This part bolts a 1 kW servo motor to a robot arm and carries its stator and front bearing. Stations are in mm from the mounting face, rearward negative.

- Arm: face 80 square; pilot 72 h7, 5 high; four M5 on a 95 circle at 45 degrees, their 8.5 heads behind the face.
- Shaft seal 45 x 7, from -2.5 to 4.5.
- Bearing 42 x 12, from -18.5 to -6.5, entering from the front and held both ways. It takes 431 N across and 217 N along. A 26 shaft collar turns behind it.
- Stator iron 74.1 across, from -28 to -88; it must not turn under 9.55 N m. Its winding, 68.6 across, reaches forward to -21.5.
- End bracket: joint at -102, spigot 73.96 x 5, M3 screws at (±36.5, ±20.3) reaching 5 in.
- Hosed down; -20 to 100 °C.
- No wider than the face.
- 8,000 a year.

The screw heads need open corners right behind a full square flange. That change of section, 8,000 times a year, points to a die casting with four side slides, in A380.

Four ribs, 47 wide, run between the corner recesses. The recesses alone would leave 0.3 mm of metal over the stator, so a 79.4 mm barrel starts just ahead of it and gives a 2.7 mm wall. It runs into the ribs with R3 blends, because the stator stretches it.

The stator seat is bored to 74, and its 0.1 mm of interference grips the iron without a key.

The bearing sits in a 53 mm boss, tied to the flange's corners by four 3.5 mm ribs. The room round the boss is cored, which saves metal and clears the winding. A 37 mm shoulder stops the bearing behind, and a circlip groove holds it in front. Pilot, seal bore and bearing seat are turned in one chucking, so they share an axis.

The part in CadQuery (millimetres):

```python
"""Housing."""

import math
import cadquery as cq

FRAME = 80
FLANGE_T = 5.5
FLANGE_R = 5
FLANGE_DRAFT = 1  # of its back, for the slides
FLANGE_BLEND = 0.8  # round its back
BOLT_CIRCLE = 95
BOLT_HOLE = 6  # for M5
BOLT_SINK = 6.6
PILOT_D = 72  # h7
PILOT_H = 5
PILOT_RELIEF = (71, 1)  # at its root: diameter, width
PILOT_CHAMFER = 0.8
HOUSING_L = 102
RIB_W = 47
RIB_R = 1.5
RECESS_R = 9
RECESS_SPLAY = 0.5  # draft of the recess walls
BARREL_D = 79.4
BARREL_Z = -27
BARREL_CONE = 4
BARREL_NOSE = 73.6
BARREL_BLEND = 3  # into the ribs, where the shrunk-in stator stretches the wall most
LEAD_IN = 0.5
SEAL_D = 45  # H8
SEAL_W = 7
SEAL_Z = PILOT_H - LEAD_IN - SEAL_W
SHOULDER_BORE = 37
FRONT_BEARING = (20, 42, 12, 6.35)  # 6004: bore, outside, width, ball; it goes in through the seal's bore
FRONT_BEARING_Z = -18.5
BORE_CLIP = (44.5, 1.85, 1.75)  # DIN 472 42: groove, its width, ring
FRONT_BOSS_D = 53
FRONT_BOSS_Z = -20.5
WELL_D = 71.8  # cored room round the bearing boss
WELL_FLATS = 69.4  # across its four lands, which keep a wall of 2.6 under the recesses
WELL_RIB = (3.5, -19)  # four tie the boss to the flange's corners: width, end
WELL_DRAFT = 0.75
WELL_Z = -2.5
CORE_DRAFT = 1.5
STATOR_D = 74  # seat JS7
STACK_Z = -28
EAR_SCREW = (36.5, 20.3)
M3 = (3, 8, 5.6, 2.4, 3.4)  # ISO 7045
THREAD_DEPTH = 6.8


def tan(angle):
    return math.tan(math.radians(angle))


def corners(x, y):
    return [(i * x, j * y) for i in (-1, 1) for j in (-1, 1)]


def turned(points):
    """A turned shape, from the diameters and heights of half its section."""
    return (
        cq.Workplane("XZ")
        .polyline([(d / 2, z) for d, z in points])
        .close()
        .revolve(360, (0, 0, 0), (0, 1, 0))
    )


BEARING_FACE_Z = FRONT_BEARING_Z + FRONT_BEARING[2]
CLIP_FLANK_Z = BEARING_FACE_Z + BORE_CLIP[2]
PILOT = [(PILOT_RELIEF[0], 0), PILOT_RELIEF, (PILOT_D, 2 * PILOT_RELIEF[1]), (PILOT_D, PILOT_H - PILOT_CHAMFER), (PILOT_D - 2 * PILOT_CHAMFER, PILOT_H)]
SEAL_BORE = [(SEAL_D + 2 * LEAD_IN, PILOT_H), (SEAL_D, PILOT_H - LEAD_IN), (SEAL_D, SEAL_Z)]
BEARING_BORE = [(FRONT_BEARING[1] + 2 * LEAD_IN, SEAL_Z), (FRONT_BEARING[1], SEAL_Z - LEAD_IN), (FRONT_BEARING[1], FRONT_BEARING_Z), (SHOULDER_BORE, FRONT_BEARING_Z), (SHOULDER_BORE, FRONT_BOSS_Z)]
STATOR_SEAT = [(STATOR_D + 2 * LEAD_IN, -HOUSING_L), (STATOR_D, -HOUSING_L + 1), (STATOR_D, STACK_Z)]
WELL = [(WELL_D - 2 * tan(WELL_DRAFT) * (WELL_Z - STACK_Z), WELL_Z), (FRONT_BOSS_D + 2 * tan(CORE_DRAFT) * (WELL_Z - FRONT_BOSS_Z), WELL_Z), (FRONT_BOSS_D, FRONT_BOSS_Z)]


def housing_section(root_radius, barrel=0):
    """Four ribs, on a barrel of that diameter or alone, with rounded tips and roots."""
    rib, side, root = RIB_W / 2, FRAME / 2, RIB_W / 2 + RECESS_SPLAY
    ribs = (
        cq.Workplane("XY")
        .polyline([
            (side, rib), (root, root), (rib, side),
            (-rib, side), (-root, root), (-side, rib),
            (-side, -rib), (-root, -root), (-rib, -side),
            (rib, -side), (root, -root), (side, -rib),
        ])
        .close()
        .extrude(-HOUSING_L)
        .edges("|Z")
        .filter(lambda e: max(abs(e.Center().x), abs(e.Center().y)) > root + 1)
        .fillet(RIB_R)
    )
    if barrel:
        ribs = ribs.union(cq.Workplane("XY").circle(barrel / 2).extrude(-HOUSING_L))
    return (
        ribs.edges("|Z")
        .filter(lambda e: math.hypot(e.Center().x, e.Center().y) < side)
        .fillet(root_radius)
    )


def housing_body():
    """Flange, four ribs and the stator's barrel, still solid."""
    rim = FRAME * math.sqrt(2)
    flange = (
        cq.Workplane("XY")
        .rect(FRAME, FRAME)
        .extrude(-2 * FLANGE_T)
        .edges("|Z")
        .fillet(FLANGE_R)
        .intersect(turned([(0, 0), (rim, 0), (rim, -FLANGE_T), (0, -FLANGE_T - rim / 2 * tan(FLANGE_DRAFT))]))
    )
    flange = (
        flange.faces("%CONE")
        .edges()
        .filter(lambda e: math.hypot(e.Center().x, e.Center().y) > FRAME / 3)
        .fillet(FLANGE_BLEND)
    )
    # the barrel and its blends run out on one cone
    nose, wide = BARREL_Z + BARREL_CONE, 2 * BARREL_D - BARREL_NOSE
    barrel = housing_section(BARREL_BLEND, BARREL_D).intersect(
        turned([(0, nose), (BARREL_NOSE, nose), (wide, BARREL_Z - BARREL_CONE), (wide, -HOUSING_L), (0, -HOUSING_L)])
    )
    return housing_section(RECESS_R).union(flange).union(barrel)


def well():
    """The room round the bearing's boss, with a land and a rib under each recess."""
    room = turned([(WELL_D, STACK_Z), *WELL, (0, FRONT_BOSS_Z), (0, STACK_Z)]).faces(">Z").edges().fillet(1.5)
    lands = (
        cq.Workplane("XY", origin=(0, 0, STACK_Z))
        .rect(WELL_FLATS, WELL_FLATS)
        .extrude(-STACK_Z, taper=WELL_DRAFT)
        .rotate((0, 0, 0), (0, 0, 1), 45)
    )
    ribs = (
        cq.Workplane("XY", origin=(0, 0, WELL_RIB[1]))
        .polarArray(FRONT_BOSS_D / 2 - 1, 45, 360, 4)
        .rect(FRAME / 4, WELL_RIB[0], centered=(False, True))
        .extrude(-WELL_RIB[1], taper=-CORE_DRAFT)
    )
    return room.intersect(lands).cut(ribs)


clip_groove = (
    cq.Workplane("XY", origin=(0, 0, CLIP_FLANK_Z))
    .circle(BORE_CLIP[0] / 2)
    .extrude(-BORE_CLIP[1])
)

housing = (
    housing_body()
    .union(turned([(0, 0), *PILOT, (0, PILOT_H)]))
    .cut(turned([(0, -HOUSING_L), *STATOR_SEAT, (0, STACK_Z)]))
    .cut(well())
    .cut(turned([(0, PILOT_H), *SEAL_BORE, *BEARING_BORE, (0, FRONT_BOSS_Z)]))
    .cut(clip_groove)
)
housing = (
    housing.copyWorkplane(cq.Workplane("XY"))
    .polarArray(BOLT_CIRCLE / 2, 45, 360, 4)
    .cskHole(BOLT_HOLE, BOLT_SINK, 90, FLANGE_T + 1)
)
housing = (
    housing.faces("<Z")
    .workplane(origin=(0, 0, -HOUSING_L))
    .pushPoints(corners(*EAR_SCREW))
    .hole(M3[0], THREAD_DEPTH)
)

result = housing
```
